In a robot arm this part turns with the elbow joint and carries the forearm, set to one side so that the arm can fold. Datum: centre of the joint's shoulder face; Z points into the joint, X along the forearm.

- Joint: 105.9 mm spigot reaching 13 mm below Z = 0, stepped to 104.9 mm after 7.8 mm for an O-ring. Twelve radial M4 threads at Z = −5, first at 15° from X; 3 mm key pin at +X, Z = −3.
- A 10 mm wide band for a 114 mm collar covers the screws.
- Forearm: axis at Z = −51, shoulder at X = 71. Its spigot is 70.9 mm across and 21 mm long, for bonding, with four radial 3 mm pins 2.5 mm in, at 45°. A 5 mm band for a 77 mm collar covers them.
- Wires pass from joint to forearm.
- Peak 204 N m about Z; 65 N m twist about the forearm.
- Wiped and splashed; 2,000 a year.

Two mouths at right angles with a wire way between them make a hollow that no straight core can leave. I cast the part in A356 in a metal die round a sand core, and machine only the two mouths. The rest is painted.

The body is round at the joint and becomes a rounded square at its closed end, with walls of about 5.5 mm. That end has a 2 mm dish, which a slide in the die forms.

The joint mouth is bored 106 mm and then 105 mm, so the O-ring has a surface free of screw holes. Its collar is 4 mm thick, enough for countersunk M4 heads.

The forearm's socket is 71 mm across and 22 mm deep. Bonded over 21 mm, it has 4,680 mm² of adhesive; 65 N m of twist shears it by 65,000 / (35.5 x 4,680) = 0.4 MPa. The pin holes are 3.2 mm, so the pins secure the joint without fighting the bond.

CAD program (build123d, mm):

```python
"""Elbow. The joint's shoulder face, which is Z = 0 in the brief, lies at Z = -67 here; X and the way up are the same."""

from functools import cache
from math import cos, pi, radians, sin, tan
from types import SimpleNamespace
from build123d import *

WRIST_OFFSET = 141
LEAD_IN = 0.5
CAST_STOCK = 1.5
CLEARANCE = {3: 3.4, 4: 4.5, 6: 6.6, 8: 9, 10: 11}
SUNK_HEAD = 2.24  # ISO 10642, in diameters
SUNK = 0.2  # countersunk heads lie this far under the face
SEAM_GAP = 0.5
RING_WALL = 1.5
RIM_COLLAR = 2
RIM_SEAL = 3
SPIGOT_NOSE = 3
SEAM_GROOVE = 1.2
SEAM_STEP, SEAL_RAMP = 0.5, 30  # the O-ring has a smaller bore of its own, so it passes the screw holes and the key slot untouched
RAMP_LENGTH = SEAM_STEP / tan(radians(SEAL_RAMP))
CAP_EDGE_LAND = 0.4
KEY_WAY = 3.2
KEY_SLOT = 5
SPRING_ROOM = 2.4
DIAPHRAGM_GAP, DIAPHRAGM_MARGIN = 1, 1  # the front plate clamps only the flexspline's rim, and leaves its diaphragm room to flex
CARRIER_TOP = 20.5
BOARD_PILLAR = 6
BOARD = 1.6
ENCODER_RING, ENCODER_GAP, TRACK_SPACING = 2, 1.4, 3.6  # the gap holds the 0.9 mm reader and 0.5 mm of air
RING_HUB = 5
TUBE_BEARING = 4
NOSE_RELIEF = 1.5
NOSE_HUB_WALL = 2


def reader_radius(pole_pairs, pole):
    """A nonius reader lies midway between the master track, whose poles must have its own width, and the track inside it."""
    return pole_pairs * pole / pi - TRACK_SPACING / 2


class Joint(SimpleNamespace):
    """One size of joint. Z runs from the output to the cap, X along the branch; they cross at the origin."""

    __hash__ = object.__hash__

    def __init__(j, **sizes):
        super().__init__(**sizes)
        j.seat = j.ring / 2 - j.output
        j.face = j.seat + SEAM_GAP
        j.neck, j.mouth = j.branch - j.ring / 2, j.branch + j.ring / 2
        j.collar_r = j.end_r - RING_WALL
        j.spigot, j.seam_land, j.seam_seal_at = j.ring + SPIGOT_NOSE, j.ring - 2, j.ring + 0.3
        j.seam_seal_r = j.spigot_r - SEAM_STEP
        j.seam_groove_r = j.seam_seal_r - SEAM_GROOVE
        j.slope = tan(radians(j.cap_slant))
        lean = j.slope * tan(radians(j.cap_taper))
        j.rim_r = j.belly_r / (1 + lean)
        j.rim_x = j.rim_r - j.belly_r
        j.rim_low, j.rim_high = j.cap_seam - j.slope * j.belly_r, j.cap_seam + j.slope * (j.rim_x + j.rim_r)
        j.lip_r = j.rim_r - j.cap_wall - CAP_EDGE_LAND
        j.gear_face = j.seat + j.flange
        j.rim_seal_z, j.rim_seal_r = j.face + RIM_COLLAR, j.skirt_r - RIM_SEAL
        j.brim = j.gear_face + j.gear_length
        j.pad = j.brim + j.plate
        j.plate_hub_r, j.relief_r, j.relief_z = j.bearing_r + 3, j.spline_r + DIAPHRAGM_MARGIN, j.brim + DIAPHRAGM_GAP
        j.gear_thread = j.shelf + 2
        j.nose_end = j.gear_face + 1
        j.stub_end = j.gear_face - j.nose_seal_w
        j.tube_shoulder = j.stub_end - NOSE_RELIEF
        j.tube_start, j.nose_hub_r = j.tube_shoulder - j.flange, j.nose_seal_r + NOSE_HUB_WALL
        j.cam_from = j.gear_face + 4
        j.cam_to = j.cam_from + j.cam
        j.front_bearing = j.pad + 2 - j.bearing_w
        j.spring_z = j.front_bearing - SPRING_ROOM
        j.seal_z = j.spring_z - 0.5 - j.seal_w
        j.stack_from = j.pad + 5 + j.end_turns
        j.stack_to = j.stack_from + j.stack
        j.rear_bearing = j.stack_to + j.rear_gap
        j.deck = j.rear_bearing + j.bearing_w + 3
        j.brake_top = j.deck + j.brake
        j.carrier_top = j.deck + CARRIER_TOP
        j.board_z = j.carrier_top + BOARD_PILLAR
        j.board_top = j.board_z + BOARD
        j.motor_ring_z, j.output_ring_z = j.board_z - ENCODER_GAP - ENCODER_RING, j.board_top + ENCODER_GAP
        j.motor_reader_r, j.output_reader_r = reader_radius(*j.motor_poles), reader_radius(*j.output_poles)
        j.ring_round_bearing = j.motor_track[0] > j.tube_bearing_r
        j.hub_z, j.hub_top = j.brake_top + 1, j.motor_ring_z + ENCODER_RING * j.ring_round_bearing
        j.tail_end = j.hub_top - TUBE_BEARING - 0.5
        j.tube_end = j.output_ring_z + ENCODER_RING + RING_HUB
        j.passage_r = j.bearing_r - 2
        j.lead_x = 4.5 - j.stator_r
        j.lead_slot = (j.lead_x - 9, j.lead_x - 3)


LARGE = Joint(
    name="Large", end_r=58.5, belly_r=60, output=72, branch=71, ring=10,
    cap_top=81, cap_seam=46, cap_slant=25, cap_taper=4.5, cap_wall=2.2, cap_edge=4, cap_tuck=0, dish_r=38, dish=2, cap_pillar=25,
    spigot_r=53, spigot_bore_r=45.5, seam_screws=12, screw=4, flange=7, flange_r=55, skirt_r=55.5, shelf=6,
    gear_size=25, gear_r=55, gear_length=36, outer_ring=23, gear_circle_r=51, gear_screws=12, spline_r=42.5, output_circle_r=38.5,
    output_screws=16, cup_r=30.5, cam=11, output_oring=66, brim_oring=90, seam_oring=102,
    plate=5, journal_r=15, bearing_r=21, bearing_w=7, seal_r=18.5, seal_w=4, nose_r=14, flat=13, clip_r=13.3, clip_w=1.5,
    stub_r=12.5, nose_seal_r=16, nose_seal_w=4,
    shaft_bore_r=11, rotor_seat_r=16.5, rotor_r=26, stator_r=42.5, stack=22, end_turns=6, rear_gap=3,
    brake=15, brake_r=36, pillar_r=32.5, carrier_bore_r=29, hub_r=19.5,
    motor_track=(21, 28), motor_poles=(64, 1.28), output_track_r=17.5, output_poles=(32, 1.5),
    tube_r=10.5, tube_seat_r=10, tube_bore_r=8.5, tube_bearing_r=13.5, board_r=49, notch_x=37, notch_w=20, tie_r=29,
    gear_screw_length=35, output_screw_length=16, seam_screw_length=10, rated=140, peak=204,
)
SMALL = Joint(
    name="Small", end_r=42, belly_r=42.5, output=61, branch=55, ring=8,
    cap_top=76, cap_seam=30, cap_slant=30, cap_taper=1.5, cap_wall=2, cap_edge=3, cap_tuck=3, dish_r=28, dish=1.5, cap_pillar=30,
    spigot_r=37.5, spigot_bore_r=32.5, seam_screws=8, screw=3, flange=5, flange_r=40, skirt_r=40.5, shelf=5.5,
    gear_size=17, gear_r=40, gear_length=27, outer_ring=16, gear_circle_r=37, gear_screws=12, spline_r=30, output_circle_r=27,
    output_screws=16, cup_r=21, cam=8, output_oring=45, brim_oring=64, seam_oring=71,
    plate=4, journal_r=10, bearing_r=16, bearing_w=7, seal_r=13, seal_w=4, nose_r=8.5, flat=7.8, clip_r=8.1, clip_w=1,
    stub_r=7.5, nose_seal_r=10.5, nose_seal_w=3,
    shaft_bore_r=6.5, rotor_seat_r=11.25, rotor_r=16, stator_r=25, stack=14, end_turns=4, rear_gap=5,
    brake=13, brake_r=27, pillar_r=23, carrier_bore_r=17, hub_r=13.5,
    motor_track=(8, 15), motor_poles=(32, 1.28), output_track_r=15, output_poles=(32, 1.28),
    tube_r=6.25, tube_seat_r=6, tube_bore_r=5, tube_bearing_r=9, board_r=35.5, notch_x=27.5, notch_w=13, tie_r=18,
    gear_screw_length=25, output_screw_length=10, seam_screw_length=8, rated=24, peak=54,
)
FOREARM_Z = WRIST_OFFSET - LARGE.output - LARGE.branch - SMALL.output - SMALL.branch
ELBOW_NECK, TRIM_RING, FOREARM_SOCKET, FOREARM_PINS = 66, 5, 22, 4
ELBOW_MOUTH = ELBOW_NECK + TRIM_RING
FOREARM_ROOT_R = 40
FOREARM_ROOT = SimpleNamespace(end_r=FOREARM_ROOT_R, collar_r=FOREARM_ROOT_R - RING_WALL, spigot_r=35.5, spigot_bore_r=30.5, spigot=FOREARM_SOCKET - 1, seam_land=0)
ELBOW_ROWS = [(41, 58.5, 2), (19, 57.3, 2.1), (-3, 54.8, 2.4), (-25, 51.6, 2.9), (-48, 47.5, 3.5)]  # height, half width, fullness
ELBOW_BRANCH = [(15, 51, 39), (32, 49.5, 40), (49, 45.3, 40.3), (ELBOW_NECK, FOREARM_ROOT_R, FOREARM_ROOT_R)]  # x, half width, half height
ELBOW_END = FOREARM_Z + ELBOW_ROWS[-1][0]
ELBOW_WALL, ELBOW_EDGE, ELBOW_DISH, ELBOW_DISH_HALF = 5.5, 7, 2, 37
UP, DOWN = (Align.CENTER, Align.CENTER, Align.MIN), (Align.CENTER, Align.CENTER, Align.MAX)
CUT = Mode.SUBTRACT


def outline(points, plane=Plane.XY, radius=0):
    with BuildSketch(plane) as sketch:
        with BuildLine():
            Polyline(*points, close=True)
        make_face()
        if radius:
            fillet(sketch.vertices(), radius)
    return sketch.sketch


def profile(*points):
    """A section of (radius, z) points, to revolve about Z."""
    return outline(points, Plane.XZ)


def band(inner_r, outer_r, z0, z1):
    return profile((inner_r, z0), (outer_r, z0), (outer_r, z1), (inner_r, z1))


def spaced(count):
    return [(k + 0.5) * 360 / count for k in range(count)]


def circle_of(radius, angles, z=0):
    return [Rot(0, 0, a) * Pos(radius, 0, z) for a in angles]


def radial(radius, angles, z):
    """Places on a cylinder, with their Z pointing outward."""
    return [place * Rot(0, 90, 0) for place in circle_of(radius, angles, z)]


def along_x(x, z=0):
    return Location(Plane((x, 0, z), (0, 0, 1), (1, 0, 0)))


def seam_screw_places(j):
    """Round a mouth whose end face is z = 0."""
    return radial(j.collar_r - SUNK, spaced(j.seam_screws), -j.ring / 2)


@cache
def countersunk(d, depth):
    """The hole for a countersunk screw whose head ends at z = 0."""
    head_r, hole_r = SUNK_HEAD * d / 2, CLEARANCE[d] / 2
    with BuildPart() as hole:
        revolve(profile((0, 1.5 * SUNK), (head_r + 1.5 * SUNK, 1.5 * SUNK), (hole_r, hole_r - head_r), (hole_r, -depth), (0, -depth)), Axis.Z)
    return hole.part


@cache
def mouth_cuts(j):
    """Bore, screw holes and key slot of a mouth whose end face is z = 0."""
    with BuildPart() as cuts:
        revolve(profile((0, 3), (j.end_r, 3), (j.end_r, 0), (j.spigot_r + LEAD_IN, 0), (j.spigot_r, -LEAD_IN), (j.spigot_r, -j.seam_land),
                        (j.seam_seal_r, -j.seam_land - RAMP_LENGTH), (j.seam_seal_r, -j.spigot - 1), (0, -j.spigot - 1)), Axis.Z)
        with Locations(*seam_screw_places(j)):
            add(countersunk(j.screw, 6))
        with Locations((j.collar_r - 2, 0)):
            Box(8, KEY_WAY, KEY_SLOT, align=DOWN)
    return cuts.part


def rounded_square(half, fullness, z):
    """An outline that is a circle at fullness 2 and nears a square above it."""
    turns = [radians(a) for a in range(180, 540, 15)]
    reach = [half / (abs(cos(t)) ** fullness + abs(sin(t)) ** fullness) ** (1 / fullness) for t in turns]
    with BuildSketch(Plane.XY.offset(z)) as sketch:
        with BuildLine():
            add(Edge.make_spline([(r * cos(t), r * sin(t)) for r, t in zip(reach, turns)], periodic=True, parameters=list(range(len(turns) + 1))))
        make_face()
    return sketch.sketch


FOREARM_PIN_PLACES = radial(FOREARM_ROOT.collar_r - 0.3, spaced(FOREARM_PINS), -TRIM_RING / 2)


@cache
def elbow_skin():
    """Round at the elbow joint, a rounded square at its outer end, and flaring from the forearm."""
    with BuildPart() as skin:
        loft([rounded_square(half, fullness, FOREARM_Z + z) for z, half, fullness in ELBOW_ROWS])
        fillet(skin.faces().sort_by(Axis.Z)[0].edges(), ELBOW_EDGE)
        for x, half_width, half_height in ELBOW_BRANCH:
            with BuildSketch(Plane((x, 0, FOREARM_Z), (0, 1, 0), (1, 0, 0))):
                Ellipse(half_width, half_height)
        loft()
    return skin.part


@cache
def elbow_dish():
    fullness = ELBOW_ROWS[-1][2]
    with BuildPart() as dish:
        loft([rounded_square(ELBOW_DISH_HALF, fullness, ELBOW_END), rounded_square(ELBOW_DISH_HALF - 2 * ELBOW_DISH, fullness, ELBOW_END + ELBOW_DISH)])
    return dish.part


@cache
def elbow_room(past=3):
    bore_r, floor = LARGE.spigot_r - CAST_STOCK, ELBOW_END + ELBOW_DISH + ELBOW_WALL
    with BuildPart() as room:
        rows = [(bore_r - 0.5, 2, LARGE.seat - LARGE.ring), *[(half - ELBOW_WALL, n, FOREARM_Z + z) for z, half, n in ELBOW_ROWS[1:4]], (43.2, 3.3, floor)]
        loft([rounded_square(*row) for row in rows])
        revolve(band(0, bore_r, LARGE.seat - LARGE.ring, LARGE.seat + past), Axis.Z)
        with Locations(along_x(ELBOW_MOUTH - FOREARM_SOCKET, FOREARM_Z)):
            Cylinder(FOREARM_ROOT.end_r - 0.5, FOREARM_SOCKET, align=UP, mode=CUT)
        with Locations(along_x(0, FOREARM_Z)):
            Cylinder(FOREARM_ROOT.spigot_r - CAST_STOCK, ELBOW_MOUTH + past, align=UP)
    return room.part


with BuildPart() as elbow:
    add(elbow_skin())
    add(elbow_dish(), mode=CUT)
    revolve(band(0, LARGE.collar_r, LARGE.seat - LARGE.ring, LARGE.seat), Axis.Z)
    with Locations(along_x(ELBOW_NECK, FOREARM_Z)):
        Cylinder(FOREARM_ROOT.collar_r, TRIM_RING, align=UP)
    add(elbow_room(), mode=CUT)
    with Locations((0, 0, LARGE.seat)):
        add(mouth_cuts(LARGE), mode=CUT)
    with Locations(along_x(ELBOW_MOUTH, FOREARM_Z)):
        CounterSinkHole(FOREARM_ROOT.spigot_r, FOREARM_ROOT.spigot_r + LEAD_IN, FOREARM_SOCKET, 90)
        with Locations(*FOREARM_PIN_PLACES):
            Cylinder(KEY_WAY / 2, 8, mode=CUT)

result = elbow.part
```
